Under a small quadcopter, each arm bolt needs something to spread its pull over the laminate and shield its head on landing. The bolt is an M3 shoulder type with a 5.5 mm head, 3 mm high, and a 3.95 mm shoulder, 6.8 mm long. Measured up from the lower plate's underside, it passes 2 mm of plate with a 4 mm hole and then 4 mm of arm, and meets its nut 6.5 mm up; the shoulder must stop short of the nut or the joint will not clamp. The pull is about 800 N. The craft rests on the bolt heads, so these must stay the lowest points. Four go on each craft, which makes 4,000 a year, and they scrape over concrete and grit.

The bare head would press the laminate with 800 / 11.2 = 71 MPa. A 10 mm face round a 4.1 mm hole has 65 mm² and brings that to 12 MPa.

The floor under the head is 1 mm thick. Less than 0.3 mm would let the 6.8 mm shoulder reach the nut before the joint is tight; at 1 mm it stops 0.7 mm short. Above the floor a 5.7 mm recess takes the head with 0.1 mm all round. The wall rises to 3.5 mm, so the head stands 0.5 mm proud and takes the ground.

Outside, the wall slopes from 10 to 7.4 mm, which lets it slide over an obstacle, and is 0.85 mm thick at the tip. Every surface is round about one axis, so the washer is turned from 7075 bar. Black anodising protects it against damp.

The model, in CadQuery:

```python
"""Cone washer, drawn upside down. The wide face lies on z = 0, the cone above it; on the craft that face bears up against the lower plate's underside, and the cone points to the ground."""

import cadquery as cq

CONE_D, CONE_TIP_D, CONE_H, CONE_FLOOR, CONE_BORE, CONE_HOLE = 10, 7.4, 3.5, 1, 5.7, 4.1


def turned(profile):
    """The half section (radius, height) of a round piece."""
    return cq.Workplane("XZ").polyline(profile).close().revolve(360, (0, 0, 0), (0, 1, 0))


washer = turned([(CONE_HOLE / 2, 0), (CONE_D / 2, 0), (CONE_D / 2, CONE_FLOOR), (CONE_TIP_D / 2, CONE_H), (CONE_BORE / 2, CONE_H), (CONE_BORE / 2, CONE_FLOOR), (CONE_HOLE / 2, CONE_FLOOR)])

result = washer
```
